This is the axle of one small roller in a mecanum wheel. The roller turns on two bronze bushes, bored 3 mm and 4 mm long, centred 16.8 mm either side of its middle, and measures 37.6 mm over them. It runs between two sheet-steel lugs 1.2 mm thick, whose inner faces are 38.2 mm apart; one has a 3.1 mm hole, the other 2.3 mm. Once fitted, the axle may not work loose, and fitting it must not take up the roller's end play. In the worst case about 70 N falls on one end. With 16,000 needed a year, each should go in with one quick operation.

Sixteen thousand a year suits cold heading, in soft C10C steel that can also be closed in place without cracking.

The shank is 2.95 mm, which turns freely in the 3 mm bushes. With 70 N on one end, the bush pushes 2.3 mm inside the lug: 70 x 2.3/2.52 mm³ = 64 MPa.

A 4.5 mm head stops the pin at the lug with the larger hole. At the far end the shank steps down to 2.2 mm, and the step lies exactly at the inner face of the second lug. The end that stands out beyond the lug is hollow, with a 1.5 mm bore, and is rolled outward to 3.6 mm. The sheet is gripped between step and curl, so closing the pin neither pulls the lugs together nor swells the shank in its bush, and 0.3 mm of play remains at each end of the roller. Inside the lug the 2.2 mm end is solid and carries 70/3.80 mm² = 18 MPa in shear. The pin is blackened before fitting.

CAD program (CadQuery, mm):

```python
"""Roller pin."""

import cadquery as cq

CORE_L = 36
BUSH_PROUD = 0.8
END_PLAY = 0.3  # at each end of a roller
LUG_AT = CORE_L / 2 + BUSH_PROUD + END_PLAY
PIN_D, PIN_HEAD, PIN_HEAD_H, PIN_DIMPLE = 2.95, 4.5, 1.2, 0.4
TENON_D, TENON_BORE, CURL_D, CURL_H = 2.2, 1.5, 3.6, 0.5  # the pin's hollow end, rolled over the lug that its shoulder backs
PLATE_T = 1.2
PIN_ROUND = 0.8
PIN_GRIP = 2 * (LUG_AT + PLATE_T)

neck, shoulder, tail = PIN_GRIP / 2, -LUG_AT, -PIN_GRIP / 2
half = (
    cq.Sketch()
    .polygon([
        (0, tail), (TENON_BORE / 2, tail), (TENON_BORE / 2, tail - CURL_H), (CURL_D / 2, tail - CURL_H), (CURL_D / 2, tail), (TENON_D / 2, tail),
        (TENON_D / 2, shoulder), (PIN_D / 2, shoulder), (PIN_D / 2, neck), (PIN_HEAD / 2, neck), (PIN_HEAD / 2, neck + PIN_HEAD_H),
        (2 * PIN_DIMPLE, neck + PIN_HEAD_H), (0, neck + PIN_HEAD_H - PIN_DIMPLE), (0, tail),
    ])
    .vertices("<Y")
    .fillet(0.8 * CURL_H)
    .reset()
    .vertices(">Y and >X")
    .fillet(PIN_ROUND)
    .reset()
)
pin = cq.Workplane("XZ").placeSketch(half).revolve(360, (0, 0, 0), (0, 1, 0))

result = pin
```
